A bench machine of up to 50 kg wears a sheet-metal hood and is carried by it. One tab in each lower corner joins the hood to the machine's base.

Datum: the inside faces of the hood's long wall and end wall, and the top of the base.
- The wall is 1.5 mm stainless 304. The long wall is flat up to 20 mm from the end wall, where the corner's curve begins.
- An M6 screw enters the base 13.5 mm from both walls and presses down through a 12 mm washer.
- A fixed pin, 7 mm across and 11 mm high, stands 77.5 mm from the end wall and 13.5 mm from the long wall.
- The hood may sit 0.7 mm off in any direction.
- Lifting load: 123 N at each screw.
- The lining leaves 22 mm of height above the base.
- Left and right corners occur equally; 1,200 tabs a year.

The tab has to reach a screw that stands in the corner, yet it can only be welded where the wall is flat. So I make an angle, laser cut and bent once from 2 mm stainless 304, which spot welds to the hood's own steel. Its upright leg is 50 mm wide and ends just before the curve. The foot carries on past it as a rounded ear at each end, 77 mm over all.

Both holes are 8.5 mm, 64 mm apart. That gives the 7 mm pin 0.75 mm of play all round, and because the tab is symmetrical, one part fits all four corners.

The screw pulls on the ear 7 mm beyond the leg. With 123 N on a section of 13 x 2 mm that is 123 x 7/8.7 = 99 MPa, under half of the steel's yield of about 215 MPa. If only two corners carried the machine, it would come close to yielding, so a lifting test is due.

CAD program (build123d, mm):

```python
"""Hood tab. Screwed to the base, so that the hood is a fixed guard and its grips carry the machine.

The origin lies at the middle of the tab, 45.5 from the end wall's inside face, on the long wall's inside face and the top of the base.
y points out through the long wall, z up.
"""

from build123d import *

BLANK_R = 2  # the leg's upper corners, which hands pass
TAB_W = 50
TAB_LEG = 20
TAB_T = 2
TAB_HOLE = 8.5
TAB_HOLES, TAB_EAR = 64, 13  # one ear of each takes a pin, the other a screw in the hood's corner
UP = (0, 0, 1)
ON_FLOOR = (Align.CENTER, Align.CENTER, Align.MIN)
CUT = Mode.SUBTRACT


def span(ends):
    return ends[1] - ends[0]


def about(width, centre=0):
    return centre - width / 2, centre + width / 2


TAB_EAR_Y = TAB_EAR / 2 - TAB_LEG


def outline(*corners):
    """A face through corners (x, y) or (x, y, radius)."""
    face = Face(Wire.make_polygon([corner[:2] for corner in corners]))
    for x, y, radius in (corner for corner in corners if len(corner) == 3):
        face = face.fillet_2d(radius, [face.vertices().sort_by_distance((x, y, 0))[0]])
    return face


def folded(t, *line, radius=None):
    """The section of sheet `t` thick along a middle line, bent to this inside radius or to one thickness."""
    line, radius = [Vector(*p) for p in line], radius or t
    ways = [(b - a).normalized() for a, b in zip(line, line[1:])]
    sides = {1: [], -1: []}
    for at, before, after in zip(line, [ways[0], *ways], [*ways, ways[-1]]):
        across = Vector(UP).cross(before + after) / (1 + before.dot(after))
        turn = before.cross(after).Z
        for side, corners in sides.items():
            corner = at + across * side * t / 2
            corners.append((corner.X, corner.Y, radius if side * turn > 0 else radius + t) if abs(turn) > 1e-6 else (corner.X, corner.Y))
    return outline(*sides[-1], *reversed(sides[1]))


def round_corners(sheet, t):
    """Rounds the corners of the blank that this sheet is folded from."""
    through = sheet.edges().filter_by(lambda edge: abs(edge.length - t) < 1e-6)
    bends = sheet.faces().filter_by(GeomType.CYLINDER)
    fillet([edge for edge in through if all(edge.distance_to(bend) > BLANK_R for bend in bends)], BLANK_R)


def rounds(d, z, places=(Location(),), mode=Mode.ADD):
    """A cylinder between the heights z at each place."""
    with Locations(*places), Locations((0, 0, z[0])):
        Cylinder(d / 2, span(z), align=ON_FLOOR, mode=mode)


def holes(d, z, places=(Location(),)):
    rounds(d, z, places, CUT)


half = TAB_T / 2
with BuildPart() as tab:
    with BuildSketch(Plane.YZ):
        add(folded(TAB_T, (-TAB_LEG, half), (-half, half), (-half, TAB_LEG)))
    extrude(amount=TAB_W / 2, both=True)
    round_corners(tab, TAB_T)
    with BuildSketch():
        with Locations((0, TAB_EAR_Y)):
            SlotCenterToCenter(TAB_HOLES, TAB_EAR)
    extrude(amount=TAB_T)
    holes(TAB_HOLE, (0, TAB_T), [Pos(x, TAB_EAR_Y) for x in about(TAB_HOLES)])

result = tab.part
```
